An underwater vehicle's satellite and radio antenna has to stand at least 150 mm clear of the metal mast below it. The mast ends in a flat face, 657 mm above the vehicle's lower edge, with an M24 x 3 thread 54 mm deep in a hole 66 mm deep, and a 20 mm cable bore beneath. The antenna is 66 mm across and 19 mm high, has an M16 stem 32 mm long, and its 4 mm lead runs down into the mast. Nothing may rise above 1000 mm from that lower edge. At 4 knots the water pushes sideways with about 25 N; the part sees sun and sea water. Make 12 a year.

The part must let radio waves pass, stand sea water and cut a good thread. Acetal rod does all three, and at a dozen a year it is simply turned. Plain acetal chalks and turns brittle in the sun, so the rod must be of a UV-stabilised grade.

A column 46 mm in diameter lifts the antenna 213 mm above the mast. With the antenna the top is then at 889 mm, under the 1000 mm limit. Below the column a stem 54 mm long carries the M24 thread. A 20 mm neck, 6 mm long, lets the thread run out, so the shoulder seats flat on the mast.

A 14 mm bore leads the cable through, and at the top it opens into an M16 thread 40 mm deep for the 32 mm stem. The water's push bends the foot by about 2.9 N m. If the neck took all of it, the stress would be under 5 MPa.

The model, in CadQuery:

```python
"""Radome. Lifts the antenna clear of the metal mast, and passes its lead.

z points up and counts from the vehicle's middle plane, 210 mm above its lower edge.
"""

import cadquery as cq

MAST_STEP = 447
RADOME_D = 46
RADOME_TOP = 660
MAST_THREAD = (24, 54)
RADOME_BORE = 14
ANTENNA_THREAD = (16, 40)

r, stem, root = RADOME_D / 2, MAST_THREAD[0] / 2, MAST_STEP - MAST_THREAD[1]
radome = (
    cq.Workplane("XZ")
    .polyline([
        (RADOME_BORE / 2, root),
        (stem - 2, root),
        (stem, root + 2),
        (stem, MAST_STEP - 6),
        (stem - 2, MAST_STEP - 6),
        (stem - 2, MAST_STEP),
        (r, MAST_STEP),
        (r, RADOME_TOP),
        (RADOME_BORE / 2, RADOME_TOP),
    ])
    .close()
    .revolve(360, (0, 0, 0), (0, 1, 0))
    .faces(">Z")
    .workplane(origin=(0, 0, RADOME_TOP))
    .hole(*ANTENNA_THREAD)
)

result = radome
```
